- Chassis plate of an indoor luggage robot; 20 a year. Datum: midway between the drive wheels, y rearward, mm.
- Tyres' inner faces: x ±175.
- Posts, M4: (±126,−24), (±126,245); they bring down 50 N.
- Castor, M4: 46×34 about (0,240).
- Motor blocks below, M3: (±149.5,±11), (±127,0); 3 mm dowels for the wheels' toe (157,0), (126,11), (−157,0), (−126,−11); 4.8 mm ties (±163,±13.1), (±136,±13.1). Motor plugs need 14 mm at (±118,30).
- Battery 43×137 at (−87,43); 16 mm straps at y −2, 88.
- Sensor brackets, M3: (±90,−105), (±104,−105), (±151.8,−101.1), (±151.8,281.1); 3.1 mm pegs (±154.8,−109.1), (±154.8,289.1).
- Tail panel, M3: (−27,298), (49,298).
- Switch, M2.5: (133,−84), (133,−48).
- Boards, M2.5: 114×82 about (6,42); 58×49 about (10,188); (55.5,149), (54.2,100.7), (3.4,143.9), (3.4,116).
- Camera foot 22×46, corners 8, at (0,−91).

Nearly everything bolts to this plate, so it is flat sheet: 6 mm acrylic, laser-cut, which needs no tool at 20 a year. At 340 mm wide it clears each tyre by 5 mm. At 450 mm long it runs 17 mm past the tail panel's screws.

The rear posts load it hardest. Each brings about 13 N, 103 mm outside the castor's bolts, or 1,340 N mm. If only a 100 mm strip carries that, the stress is 1,340 / 600 = 2.2 MPa.

The M3 and M4 holes have clearance. The dowel holes are reamed to 3.05 mm, because they set the wheels' toe. The boards' and switch's M2.5 holes are tapped through the full 6 mm, which saves nuts underneath. The battery straps pass through 6 × 18 mm slots. A routed pocket 1 mm deep, with 0.3 mm of play, locates the camera's foot.

The model, in build123d:

```python
"""Lower deck."""

import math
from functools import cache
from build123d import *

DECK_W, DECK_L, DECK_T, DECK_R = 340, 450, 6, 2
NOSE_Y = -135
DECK_Y = NOSE_Y + DECK_L / 2
UNDER_Z = 66
BAY_Z = UNDER_Z + DECK_T
POSTS = [(x, y) for y in (-24, 245) for x in (-126, 126)]
CLEAR = {1.6: 1.8, 2.5: 2.7, 3: 3.4, 4: 4.5}
PRINT_PLAY = 0.3
FACE_X = 171
TIE_Y = 13.1
TIE_HOLE = 5.5
TIES_X = (-8, -35)
BLOCK_BOLTS = [(-21.5, -11), (-21.5, 11), (-44, 0)]
BLOCK_DOWELS = [(-14, 0), (-45, 11)]
DOWEL_HOLE_D = 3.05
LEAD_HOLE, LEAD_HOLE_D = (118, 30), 14  # passes the motor's plug
CASTER_Y = 240
CASTER_BOLT_PITCH = (46, 34)
RANGER_X = 97
RANGER_Y = -118
BRACKET_BOLT_X, BRACKET_BOLT_Y = 7, 13
CAMERA_Y = -119
CAMERA_FOOT, CAMERA_FOOT_Y, CAMERA_SEAT = (22, 46, 8), 28, 1  # wide, long, corner; it stands in a shallow pocket
CLIFF_INSET = (12, 17)
CLIFF_SPLAY = 20
CLIFF_PEG_Y = 9.5
CLIFF_BOLT_Y = 18
SPACER_H = 5
BOARD_Z = BAY_Z + SPACER_H
DRIVE_BOARD_AT = (6, 42)
DRIVE_BOARD_PITCH = (114, 82)
CONTROLLER_AT = (35, 125)
CONTROLLER_HOLES = [(20.5, 24), (19.2, -24.3), (-31.6, 18.9), (-31.6, -9)]
COMPUTER_AT = (20, 188)
COMPUTER_HOLES = [(x, y) for x in (-39, 19) for y in (-24.5, 24.5)]
BATTERY, BATTERY_AT, BATTERY_STRAPS = (43, 137, 28), (-87, 43), (-45, 45)
STRAP_SLOT = (6, 18)
SWITCH_BOX_AT = (133, -66)
SWITCH_LUG_Y = 18
PANEL_AT = (11, 298)
PANEL_LUG_Y = 38


def spot(place, x=0, y=0, z=0):
    return list((place * Pos(x, y, z)).position)


def corners(pitch):
    return [(x * pitch[0] / 2, y * pitch[1] / 2) for y in (-1, 1) for x in (-1, 1)]


def plan(places, points):
    return [tuple(spot(place, *point)[:2]) for place in places for point in points]


SIDES = [Rot(0, 0, 180), Rot(0, 0, 0)]
BLOCKS = [side * Pos(FACE_X, 0, 0) for side in SIDES]
CASTER = Pos(0, CASTER_Y, 0)
BRACKETS = [Pos(x, RANGER_Y, BAY_Z) for x in (-RANGER_X, RANGER_X)]
BRACKET_BOLTS = [(x, BRACKET_BOLT_Y) for x in (-BRACKET_BOLT_X, BRACKET_BOLT_X)]
CLIFFS = [Pos(x, DECK_Y + y, BAY_Z) * Rot(0, 0, math.copysign(CLIFF_SPLAY if y < 0 else 180 - CLIFF_SPLAY, x)) for x, y in corners((DECK_W - 2 * CLIFF_INSET[0], DECK_L - 2 * CLIFF_INSET[1]))]
BOARD_PLACE, CONTROLLER_PLACE, COMPUTER_PLACE = (Pos(*at, BOARD_Z) for at in (DRIVE_BOARD_AT, CONTROLLER_AT, COMPUTER_AT))
BATTERY_PLACE, SWITCH_PLACE, PANEL_PLACE = Pos(*BATTERY_AT, BAY_Z), Pos(*SWITCH_BOX_AT, BAY_Z), Pos(*PANEL_AT, BAY_Z) * Rot(0, 0, 90)
CASTER_BOLTS = plan([CASTER], corners(CASTER_BOLT_PITCH))
SWITCH_SCREWS = plan([SWITCH_PLACE], [(0, -SWITCH_LUG_Y), (0, SWITCH_LUG_Y)])
BLOCK_SCREWS, CLIFF_SCREWS, CLIFF_PEGS = plan(BLOCKS, BLOCK_BOLTS), plan(CLIFFS, [(0, CLIFF_BOLT_Y)]), plan(CLIFFS, [(0, CLIFF_PEG_Y)])
BRACKET_SCREWS, PANEL_SCREWS = plan(BRACKETS, BRACKET_BOLTS), plan([PANEL_PLACE], [(0, -PANEL_LUG_Y), (0, PANEL_LUG_Y)])
DECK_DOWELS = plan(BLOCKS, BLOCK_DOWELS)
BOARD_SCREWS = plan([BOARD_PLACE], corners(DRIVE_BOARD_PITCH)) + plan([CONTROLLER_PLACE], CONTROLLER_HOLES) + plan([COMPUTER_PLACE], COMPUTER_HOLES)
DECK_CLEARANCE = {4: POSTS + CASTER_BOLTS, 3: BLOCK_SCREWS + BRACKET_SCREWS + CLIFF_SCREWS + CLIFF_PEGS + PANEL_SCREWS}
DECK_TAPPED = {2.5: BOARD_SCREWS + SWITCH_SCREWS}
LEAD_HOLES = [(side * LEAD_HOLE[0], LEAD_HOLE[1]) for side in (-1, 1)]
TIE_HOLES = [(x, y) for x in TIES_X for y in (-TIE_Y, TIE_Y)]
CAMERA_POCKET_AT = (0, CAMERA_Y + CAMERA_FOOT_Y)
CAMERA_POCKET = (CAMERA_FOOT[0] + 2 * PRINT_PLAY, CAMERA_FOOT[1] + 2 * PRINT_PLAY, CAMERA_FOOT[2])


@cache
def lower_deck_outline():
    with BuildSketch() as outline:
        with Locations((0, DECK_Y)):
            RectangleRounded(DECK_W, DECK_L, DECK_R)
        with Locations(*LEAD_HOLES):
            Circle(LEAD_HOLE_D / 2, mode=Mode.SUBTRACT)
        with Locations(*plan([BATTERY_PLACE], [(side * (BATTERY[0] + STRAP_SLOT[0]) / 2, y) for side in (-1, 1) for y in BATTERY_STRAPS])):
            RectangleRounded(*STRAP_SLOT, 1, mode=Mode.SUBTRACT)
    return outline.sketch


with BuildPart() as part:
    extrude(lower_deck_outline(), DECK_T, dir=(0, 0, 1))
    holes = [(CLEAR[d], points) for d, points in DECK_CLEARANCE.items()] + list(DECK_TAPPED.items()) + [(TIE_HOLE, plan(BLOCKS, TIE_HOLES)), (DOWEL_HOLE_D, DECK_DOWELS)]
    for d, points in holes:
        with Locations(*points):
            Hole(d / 2)
    with BuildSketch(Plane.XY.offset(DECK_T)):
        with Locations(CAMERA_POCKET_AT):
            RectangleRounded(*CAMERA_POCKET)
    extrude(amount=-CAMERA_SEAT, mode=Mode.SUBTRACT)

result = part.part
```
